- Five of these end each side of a servo motor's stator stack. Together they are its last iron and the spigot that centres an end shield, and with it a bearing.
- Datum: stator axis.
- Shield: register Ø82, 3.5 deep. The rotor gap is only 0.5, and 0.45 at the rotor's end rings, which turn inside these sheets, so bore and spigot must share an axis.
- Neighbouring sheets: 0.5 thick, bore Ø52, twelve teeth 7 wide at 15° + 30°k. Slots have a 2.5 mouth, run from 27.8 to 35.7 along the teeth, and have R0.5 corners.
- All sheets are joined by welding along the outside at 0°, 90°, 180° and 270°.
- End insulators: two pegs Ø1.5 at R37.6, at 45°/225° on the rear one and 135°/315° on the front one. Moulding shrinkage scatters their spacing by 0.23.
- 200,000 a year.

The coils run through these sheets as through the rest. The magnets end 2.25 mm short of them, so of the magnets' flux they carry only the fringe, but the coils' own leakage flux runs in them too, and both alternate. These sheets therefore use the same 0.5 mm M400-50A and the same bore and slots, from a progressive die. Their rim, though, is round.

Punching alone would not put the rim true to the bore. It is ground to Ø81.94 after welding, on the mandrel that fills the bore, which leaves 0.06 mm of play in the shield. The die therefore punches the rim at Ø82.34, 0.2 mm larger all round: punched at its finished size, it would leave nothing to grind off, and the spigot could not be trued to the bore. Five sheets make a spigot 2.5 mm high, 1 mm short of the register's floor.

The four weld grooves are punched 0.9 mm deep. Grinding leaves 0.7 mm of that, so the seams lie below the finished rim.

Each insulator gets one round hole of 1.6 mm and, opposite, a radial slot of 1.6 x 2.2. The hole places it; the slot stops it turning and lets the second peg stand up to 0.35 mm off either way. Both patterns are in every sheet, so one sheet serves both ends.

The part in CadQuery (millimetres):

```python
"""Register lamination. A stator sheet with a round rim: it goes on the stacking mandrel with the others, and the rim is ground true to the welded stack's bore."""

import math
import cadquery as cq

REGISTER_D = 82
REGISTER_PLAY = 0.06  # of the turned or ground spigot in it
STACK_SPIGOT_D = REGISTER_D - REGISTER_PLAY  # as ground
GRIND_STOCK = 0.2  # left all round on the punched rim
SHEET = 0.5
TEETH = 12
TOOTH_ANGLE = 180 / TEETH
BORE_D, TOOTH_W, SHOE_AT, YOKE_AT, SLOT_MOUTH, SLOT_R = 52, 7, 27.8, 35.7, 2.5, 0.5
SEAM_W, SEAM_DEPTH, SEAM_R = 3, 0.7, 0.3  # a laser weld runs along the stack in each of the rim's four grooves
PEG_R = 37.6
PEG_D = 1.5
PEG_PLAY = 0.1
PEG_SLOT = 0.6  # an insulator's second peg stands in a radial slot, so much longer than wide, which takes up the scatter of its shrinkage


def polar(r, angle):
    return r * math.cos(math.radians(angle)), r * math.sin(math.radians(angle))


PEG_ANGLES = (45, 135)  # of the round holes for the rear and the front insulator; each has its slot opposite
PEG_HOLES = [polar(PEG_R, angle) for angle in PEG_ANGLES]


def by_tooth(u, v):
    """A point of the slot on +X, given along and across the tooth below it."""
    c, s = polar(1, TOOTH_ANGLE)
    return u * c + v * s, v * c - u * s


def by_wall(u, half):
    """The point of that slot which lies u along the tooth, and half below the slot's middle."""
    c, s = polar(1, TOOTH_ANGLE)
    return (u - half * s) / c, -half


def both_sides(low):
    """An outline up to a point on the slot's middle, and its mirror image back."""
    return [*low, *[(x, -y) for x, y in low[-2::-1]]]


def slot_corners():
    """The slot on +X, from one side of its mouth round to the other."""
    half, tooth = SLOT_MOUTH / 2, TOOTH_W / 2
    return both_sides([(BORE_D / 2 - 2, -half), by_wall(SHOE_AT, half), by_tooth(SHOE_AT, tooth), by_tooth(YOKE_AT, tooth), by_wall(YOKE_AT, 0)])


def seam_corners(rim, beyond=0):
    """The groove for a weld seam, in a rim that crosses +X."""
    root = rim - SEAM_DEPTH
    return [(rim + beyond, -SEAM_W / 2), (root, -SEAM_W / 4), (root, SEAM_W / 4), (rim + beyond, SEAM_W / 2)]


def punch(corners, radius, count):
    """Punches of one outline with rounded corners, spread round the axis from +X."""
    tool = cq.Workplane("XY").polyline(corners).close().extrude(SHEET).edges("|Z").fillet(radius)
    return cq.Workplane("XY").polarArray(0, 0, 360, count).eachpoint(tool.val())


REGISTER_SEAM = seam_corners(STACK_SPIGOT_D / 2, 0.6 + GRIND_STOCK)  # its depth counts from the ground rim

lamination = (
    cq.Workplane("XY")
    .circle(STACK_SPIGOT_D / 2 + GRIND_STOCK)
    .circle(BORE_D / 2)
    .extrude(SHEET)
    .cut(punch(slot_corners(), SLOT_R, TEETH))
    .cut(punch(REGISTER_SEAM, SEAM_R, 4))
)

peg_holes = cq.Workplane("XY").pushPoints(PEG_HOLES).circle((PEG_D + PEG_PLAY) / 2).extrude(SHEET)
lamination = lamination.cut(peg_holes)

for angle in PEG_ANGLES:
    peg_slot = (
        cq.Workplane("XY")
        .pushPoints([polar(PEG_R, angle + 180)])
        .slot2D(PEG_SLOT + PEG_D + PEG_PLAY, PEG_D + PEG_PLAY, angle)
        .extrude(SHEET)
    )
    lamination = lamination.cut(peg_slot)

result = lamination
```
